A glass code disc has to turn with a motor shaft at up to 3000 rpm, and this hub carries it.

Heights are from the end face of the shaft's stub, away from the motor. The stub is 7.99 mm in diameter and 4 mm long, with an M3 thread 7.5 deep in its end; below it the shaft steps out to 12 mm. The disc is 39 mm outside, 12 mm bore and 1 mm thick. Its underside must lie at 1.5. It is glued on last, and pushed true by up to 0.05 mm each way while the shaft turns, with its track at 16.7 mm radius. A circuit board starts at 5, with an 8 mm hole on the shaft's axis that leaves room for a screw head. Around the stub, from -4 to -2.5, a fixed plate leaves a 16 mm opening.

Clean, dry and warm; 60,000 a year.

Run-out is what matters here, so the hub is turned from 6061-T6 bar, with bore and disc seat square to each other. Aluminium keeps the mass on the shaft's tail small.

The hub bottoms on the stub's end face and stops 0.2 mm short of the shaft's step, so only one face sets its height. An M3 screw through a 3.4 mm hole clamps it at any angle. The 8 mm bore leaves 0.01 mm of play.

The disc rests on a flange 30 mm across and 2 mm thick, which supports the glass to 15 mm radius, 1.7 mm short of the middle of its track. The pilot is 11.9 mm for the disc's 12 mm bore, which leaves the play needed to centre it. Below the flange the body is 14 mm, 1 mm clear of the fixed plate all round.

CAD program (build123d, mm):

```python
"""Encoder hub. Z points away from the motor, and the end face of the shaft's stub lies at z = 107."""

from build123d import *

ADD = Mode.ADD
CLEAR = {2.5: 2.9, 3: 3.4, 4: 4.5, 6: 6.6}
STUB_D = 8
ENCODER_SEAT = 103
DISC_BORE = 12
DISC_T = 1
DISC_Z = 108.5
HUB_FLANGE = 30
STUB_L = 4


def turned(points, mode=ADD):
    """A section of (radius, z) points revolved about Z."""
    with BuildSketch(Plane.XZ) as section:
        Polygon(*points, align=None)
    revolve(section.sketch, Axis.Z, mode=mode)


SHAFT_TAIL = ENCODER_SEAT + STUB_L
HUB_SECTION = [(STUB_D / 2 + 0.3, ENCODER_SEAT + 0.2), (DISC_BORE / 2 + 1, ENCODER_SEAT + 0.2), (DISC_BORE / 2 + 1, DISC_Z - 2), (HUB_FLANGE / 2, DISC_Z - 2), (HUB_FLANGE / 2, DISC_Z), (DISC_BORE / 2 - 0.05, DISC_Z),
               (DISC_BORE / 2 - 0.05, DISC_Z + DISC_T - 0.3), (DISC_BORE / 2 - 0.35, DISC_Z + DISC_T), (CLEAR[3] / 2, DISC_Z + DISC_T), (CLEAR[3] / 2, SHAFT_TAIL), (STUB_D / 2, SHAFT_TAIL), (STUB_D / 2, ENCODER_SEAT + 0.5)]

with BuildPart() as hub:  # clamped at any angle; the encoder then stores where the poles lie
    turned(HUB_SECTION)

result = hub.part
```
